We need the endless track for a small indoor robot: 60,000 a year, two to a robot. Datum: the midpoint between its two wheels, at axle height.

The axles are fixed 107.5 mm apart, with no adjuster. Each wheel has 22 tooth spaces at 5 mm pitch in a rim of 16.8 mm radius. The spaces are 2.25 deep, 3.1 to 3.4 wide at the rim and 1.8 to 2.1 at the bottom. Flanges of 18 mm radius stand 20 mm apart; the outer one is fitted after the track. The floor lies 19.5 mm below the axles, and only the track may touch it.

A track carries half of 1.3 kg and pulls up to 12 N when the motor stalls. It must not jump teeth or go slack. It has to grip laminate and carpet, leave no marks, and stand claws and hair.

With fixed axles the track has to be its own spring. Polyurethane of 90 Shore A stretches, resists wear and can be injection moulded in one endless piece, faster than rubber can be cured.

Length: 65 teeth at 5 mm make 325 mm, which is one wheel's 110 plus two runs of 107.5. The loop is moulded for axles 105.5 apart and so stretches by 4 / 325 = 1.2%. In a band of 19 × 1.7 mm, at about 25 MPa, that gives 10 N per run. At 12 N of drive one run rises to 16 and the other falls to 4, so neither goes slack when new. Polyurethane relaxes with age, and below 6 N per run a stall would slacken one side, so this must be tested.

The inner teeth are 2 mm high and taper from about 2.4 to 1.3 mm, to enter the spaces freely. The band is 1 mm narrower than the gap between the flanges, which guide it without a centre rib. Its back lies 0.5 above the flanges, and bars 11 mm long and 1 high bring it to the floor and bite into carpet.

CAD program (CadQuery, mm):

```python
"""Track. Polyurethane of 90 Shore A. It is moulded a little short, and so lies into the wheels that stretch it"""

import cadquery as cq

AXLE_Z = 19.5
AXLE_Y = 53.75
PITCH, WHEEL_TEETH, TRACK_TEETH = 5, 22, 65
TRACK_W, TRACK_INNER, TRACK_OUTER, TOOTH_H = 19, 16.8, 18.5, 2
TREAD_BAR = (11, 2.2)
TRACK_SPAN = AXLE_Y - 1  # as moulded: the wheels stretch it by 1.2%, to about 10 N


def track_stations():
    """For each tooth, the wheel centre or run point that it hangs on and the angle at which it points outward."""
    wrap, run = WHEEL_TEETH * PITCH / 2, 2 * AXLE_Y
    for k in range(TRACK_TEETH):
        half, s = divmod(k * PITCH, wrap + run)
        way = 1 - 2 * half
        x = way * TRACK_SPAN * (1 - max(s - wrap, 0) / AXLE_Y)
        yield cq.Location((x, 0, 0), (0, 0, 1), 180 * (half + min(s / wrap, 1)) - 90)


tip = TRACK_INNER - TOOTH_H
tooth = (
    cq.Workplane("XY")
    .polyline([(TRACK_INNER + 0.3, 1.3), (tip, 0.65), (tip, -0.65), (TRACK_INNER + 0.3, -1.3)])
    .close()
    .extrude(TRACK_W / 2, both=True)
    .val()
)
tread = (
    cq.Workplane("YZ", origin=(TRACK_OUTER - 0.2, 0, 0))
    .slot2D(*TREAD_BAR, 90)
    .extrude(AXLE_Z - TRACK_OUTER + 0.2, taper=15)
    .val()
)

stations = cq.Workplane("XY").pushPoints(list(track_stations()))
track = (
    cq.Workplane("XY")
    .slot2D(2 * (TRACK_SPAN + TRACK_OUTER), 2 * TRACK_OUTER)
    .slot2D(2 * (TRACK_SPAN + TRACK_INNER), 2 * TRACK_INNER)
    .extrude(TRACK_W / 2, both=True)
    .union(stations.eachpoint(lambda loc: tooth.moved(loc)))
    .union(stations.eachpoint(lambda loc: tread.moved(loc)))
)

result = track
```
